- Holds a leak electrode in the end wall of a pump's air chamber and insulates it from the aluminium.
- Datum: outer face of the wall, outward positive. The G3/8 port runs through to the chamber at −16 mm, with an 18 mm counterbore 2.65 mm deep for a 15 × 2 mm O-ring.
- A foot 10 mm thick is fitted over it afterwards: 18 mm hole, and a pocket 22 mm wide and 3.3 mm deep on the wall side.
- Electrode, pressed in from the chamber side: 6.1 mm shank, 11 mm button 1.5 mm thick, 6 × 1.5 mm O-ring. Its 4 mm pin runs from +2.5 to +11.5 mm and takes a push-on lead.
- Air at 0.3 MPa inside, acid fume outside.
- 800 a year.

The piece must insulate, resist acid and seal twice. PP does the first two, and at 800 a year it is turned from rod.

A 21 × 3 mm shoulder stops on the wall and fits the foot's pocket with 0.3 mm to spare, so the foot traps it. The thread relief under the shoulder, 14.8 mm across, doubles as the O-ring's seat: the 1.6 mm left to the counterbore squeezes the 2 mm cord by 20%.

The electrode's gland is at the chamber end, 8.4 mm across and 2.1 mm long. Against the 6.1 mm shank it squeezes the cord 23%. A 20° lead-in opens to 9.3 mm so that the 9 mm ring enters uncut, and R0.3 rounds its edges. The 6 mm bore grips the shank.

Outside, an 8.2 mm bore leaves room round the pin for the lead. An 8 mm hexagon, 6 mm deep, drives the nipple, and its outer end is threaded G3/8.

The model, in FreeCAD:

```python
"""Leak nipple. Insulates a leak electrode. A hex key drives it, an O-ring seals in its thread relief, and the foot traps its shoulder."""

from math import cos, pi, radians, sin, tan
import FreeCAD as App
import Part
from FreeCAD import Vector

G38 = (16.66, 1.337)
LEAD = 1.2
NIPPLE_L = 24.5
NIPPLE_ROOT = 15.5
NIPPLE_BORE = 8.2
NIPPLE_DRILLED = 22
NIPPLE_KEY = 8
NIPPLE_KEY_L = 6
GLAND_D = 8.4
GLAND_L = 2.1
GLAND_LEAD, GLAND_ANGLE, GLAND_R = 1.2, 20, 0.3  # lead-in of ISO 3601-2 for the electrode's O-ring
ELECTRODE_D = 6
SHOULDER_D = 21
SHOULDER_L = 3
GLAND_Z, GLAND_FLARE = GLAND_LEAD - NIPPLE_ROOT, 2 * GLAND_LEAD * tan(radians(GLAND_ANGLE))
GLAND_MOUTH = GLAND_D + GLAND_FLARE
GROOVE_W = 2.65


def disc(d, z0, z1):
    return Part.makeCylinder(d / 2, z1 - z0, Vector(0, 0, z0))


def cone(d0, d1, z0, z1):
    return Part.makeCone(d0 / 2, d1 / 2, z1 - z0, Vector(0, 0, z0))


def root(thread):
    """The diameter of a thread's relief."""
    return thread[0] - 1.4 * thread[1]


def rims(part, d, *heights):
    """The circular edges of diameter d at these heights."""
    circles = [e for e in part.Edges if isinstance(e.Curve, Part.Circle)]
    return [e for e in circles if abs(2 * e.Curve.Radius - d) < 0.01 and any(abs(e.Curve.Center.z - z) < 0.01 for z in heights)]


nipple = disc(SHOULDER_D, 0, SHOULDER_L).multiFuse([
    disc(root(G38), -GROOVE_W, 0),
    disc(G38[0], -NIPPLE_ROOT, -GROOVE_W),
    disc(G38[0], SHOULDER_L, NIPPLE_L),
]).removeSplitter()
nipple = nipple.makeChamfer(LEAD, rims(nipple, G38[0], -NIPPLE_ROOT, NIPPLE_L))
nipple = nipple.cut(disc(NIPPLE_BORE, NIPPLE_L - NIPPLE_DRILLED, NIPPLE_L))
nipple = nipple.cut(cone(GLAND_MOUTH, GLAND_D, -NIPPLE_ROOT, GLAND_Z))
nipple = nipple.cut(disc(GLAND_D, GLAND_Z, GLAND_Z + GLAND_L))
nipple = nipple.makeFillet(GLAND_R, rims(nipple, GLAND_MOUTH, -NIPPLE_ROOT) + rims(nipple, GLAND_D, GLAND_Z))
nipple = nipple.cut(disc(ELECTRODE_D, -NIPPLE_ROOT, NIPPLE_L))

key_r = NIPPLE_KEY / 2 / cos(pi / 6)
corners = [Vector(key_r * cos(i * pi / 3), key_r * sin(i * pi / 3), NIPPLE_L) for i in range(6)]
key = Part.Face(Part.makePolygon(corners + corners[:1])).extrude(Vector(0, 0, -NIPPLE_KEY_L))

result = nipple.cut(key)
Part.show(result)
```
